Hollow spindle that carries the code disc of a motor's optical encoder. Datum: the motor shaft's rear shoulder, 14 mm in diameter; z rearward.

- Motor shaft beyond the shoulder: 8.98 diameter, 10 long, M4 thread in its end.
- Two ball bearings 15 × 24 × 5, at z 3 to 8 and 9 to 14. Their inner rings are 17.9 outside. A DIN 471 circlip goes ahead of them.
- Glass disc: 48 outside, 14.3 bore, 1 thick. It is centred under a microscope and glued. Code tracks at 20.5 radius.
- Detector: its face lies at z 17.2, and it reaches in to 16.5 radius. The disc must run 0.3 mm behind it.
- 3000 rpm, hardly any torque, no rust near the optics.
- 12,000 a year.

Run-out is what counts here, since the tracks sit only 20.5 mm from the axis. The spindle is turned from 303 stainless, which machines well and sheds no rust. The 9 mm socket and the 15 mm bearing seat are cut in one chucking. The disc's seat follows, from a collet on that bearing seat.

An M4 screw through the 4.5 mm hole pulls the front end against the motor's shoulder. The socket is 11 deep, so it can't bottom on the 10 mm shaft end first.

Behind the bearings a 17.5 mm shoulder touches only the inner ring. A 26 mm flange follows and carries the disc at z 17.5, which gives the 0.3 mm gap; its 13 mm radius stays 3.5 mm inside the detector. The 14 mm nose leaves 0.15 mm all round in the disc's bore, for centring before the glue sets.

CAD program (CadQuery, mm):

```python
"""Encoder shaft."""

import cadquery as cq

CLEAR = {2: 2.4, 3: 3.4, 4: 4.5, 6: 6.6}
FLANGE_T = 12
FRAME_L = 121
HOUSING_L = 43
REAR_PILOT_H = 3
AT_FRAME = FLANGE_T
AT_HOUSING = AT_FRAME + FRAME_L
AT_REAR = AT_HOUSING + HOUSING_L
ENCODER_BEARING = (15, 24, 5, 17.9)
CIRCLIPS = {30: (28.6, 1.5, 3.5, 5), 25: (23.9, 1.2, 3, 4.4), 15: (14.3, 1, 2.2, 3.6)}  # DIN 471: groove, thickness, width, height of the lugs
RING_PRESS = 0.01
TAIL_L = 10
AT_MOUNT = AT_REAR + REAR_PILOT_H
PRELOAD_GAP = 1
ENCODER_PITCH = ENCODER_BEARING[2] + PRELOAD_GAP
ENCODER_L = ENCODER_PITCH + ENCODER_BEARING[2]
AT_ENCODER = AT_MOUNT + ENCODER_L  # rear face of the encoder's housing
SLEEVE_BORE, SLEEVE_SHOULDER, SLEEVE_FLANGE, SLEEVE_NOSE = 9, (17.5, 1.5), (26, 2), (14, 2)  # diameter, length


def section(*points):
    """Half section (radius, z) for a revolve about z."""
    return cq.Workplane("XZ").polyline(points).close()


def circlip_groove(size, z):
    """The groove whose front flank lies at z."""
    groove, thickness, *_ = CIRCLIPS[size]
    return section((groove / 2, z), (size, z), (size, z + thickness + 0.1), (groove / 2, z + thickness + 0.1))


SLEEVE_SEAT = AT_ENCODER - AT_REAR
SLEEVE_L = SLEEVE_SEAT + SLEEVE_SHOULDER[1] + SLEEVE_FLANGE[1] + SLEEVE_NOSE[1]
SLEEVE_GROOVE_AT = SLEEVE_SEAT - ENCODER_L - CIRCLIPS[15][1] - 0.1


def sleeve_profile():
    seat, shoulder, flange, nose = (ENCODER_BEARING[0] + RING_PRESS) / 2, SLEEVE_SHOULDER[0] / 2, SLEEVE_FLANGE[0] / 2, SLEEVE_NOSE[0] / 2
    a, b = SLEEVE_SEAT + SLEEVE_SHOULDER[1], SLEEVE_L - SLEEVE_NOSE[1]
    return [(seat - 0.4, 0), (seat, 0.4), (seat, SLEEVE_SEAT), (shoulder, SLEEVE_SEAT), (shoulder, a), (flange, a), (flange, b), (nose, b), (nose, SLEEVE_L - 0.3), (nose - 0.3, SLEEVE_L)]


bore, hole = SLEEVE_BORE / 2, CLEAR[4] / 2
part = section(
    (bore + 0.5, 0), *sleeve_profile(), (hole, SLEEVE_L), (hole, TAIL_L + 1), (bore, TAIL_L + 1), (bore, 0.5)
).revolve(360, (0, 0, 0), (0, 1, 0))
groove = circlip_groove(15, SLEEVE_GROOVE_AT).revolve(360, (0, 0, 0), (0, 1, 0))

result = part.cut(groove)
```
